- Gear that turns a plate handler's table, clamped between a shaft flange and that table.
- Datum: its axis; x is the table's forward direction, mm.
- Below: 28 mm flange with a spigot of 9.98, 3.5 high; M3 threads on a 14 (x) by 17 rectangle. The screws come through the flat table above.
- Drive: stainless pinion, module 0.8, 17 teeth, 20° pressure angle, axis 42.8 away, 4 wide from 0.5 above the arm; motor torque 0.06 N m.
- The arm's top is 1 mm below. A 4 mm stop pin must hang from the wheel into its groove, at radius 28 and −66.5°.
- An inductive sensor for all metals, 5 mm across, looks up from 0.5 below at radius 30. It needs a gap in the metal on the x axis.
- Yearly need: 100.

Centre distance and pinion fix the teeth: 2 x 42.8 / 0.8 − 17 = 90, a ratio of 5.3 to 1. The blank is turned from brass C360 and hobbed. Brass cuts cleanly and runs well against a stainless pinion.

The wheel is 4 mm thick. That matches the pinion's face and keeps the 3.5 mm spigot half a millimetre under the top, so the table lies flat on the wheel. The teeth mesh over 3.5 mm. Tooth load is 0.06 / 0.0068 = 9 N, and with a form factor of 0.44 the stress is 9 / (3.5 x 0.8 x 0.44) = 7 MPa.

The other holes are drilled in a jig after hobbing. Four of 3.4 mm pass the M3 screws. One is drilled 3.8 mm and reamed to 3.98 mm, as a drill alone cuts too wide for a press fit, and holds the stop pin. A 6 mm hole at radius 30 is the gap for the 5 mm sensor, so the wheel needs no separate flag.

The part in CadQuery (millimetres):

```python
"""Swivel wheel."""

import cadquery as cq
from math import acos, cos, degrees, pi, radians, sin, tan

CLEAR = {2: 2.4, 2.5: 2.9, 3: 3.4, 4: 4.5, 5: 5.5, 6: 6.6}
PIN_PRESS = 0.02


def polar(r, angle, about=(0, 0)):
    return about[0] + r * cos(radians(angle)), about[1] + r * sin(radians(angle))


def grid(dx, dy, about=(0, 0)):
    return [(about[0] + i * dx / 2, about[1] + j * dy / 2) for i in (-1, 1) for j in (-1, 1)]


MODULE = 0.8
WHEEL_TEETH = 90
GEAR_T = 4
BACKLASH = 0.04
STOP_R = 28
STOP_ANGLE = -66.5
STOP_PIN = 4
FLAG_R = 30
FLAG_D = 6
WHEEL_SCREWS = grid(14, 17)
WHEEL_BORE = 10


def gear(teeth):
    """Involute spur gear, 20 degrees, a tooth on +x."""
    r = MODULE * teeth / 2
    base, root, tip = r * cos(radians(20)), r - 1.25 * MODULE, r + MODULE
    involute = lambda at: tan(acos(min(1, base / at))) - acos(min(1, base / at))
    flank = [(at, degrees((pi * MODULE / 2 - BACKLASH) / 2 / r + involute(r) - involute(at))) for at in (root, r, tip)]
    pitch = 360 / teeth
    outline = cq.Workplane("XY").moveTo(*polar(root, -flank[0][1]))
    for i in range(teeth):
        right, left = ([polar(at, i * pitch + side * half) for at, half in flank] for side in (-1, 1))
        outline = (
            outline.threePointArc(right[1], right[2])
            .lineTo(*left[2])
            .threePointArc(left[1], left[0])
            .threePointArc(polar(root, (i + 0.5) * pitch), polar(root, (i + 1) * pitch - flank[0][1]))
        )
    return outline.close()


wheel = gear(WHEEL_TEETH).extrude(GEAR_T)
for points, d in (([(0, 0)], WHEEL_BORE), (WHEEL_SCREWS, CLEAR[3]), ([polar(STOP_R, STOP_ANGLE)], STOP_PIN - PIN_PRESS), ([(FLAG_R, 0)], FLAG_D)):
    wheel = wheel.faces(">Z").workplane(origin=(0, 0, GEAR_T)).pushPoints(points).hole(d)

result = wheel
```
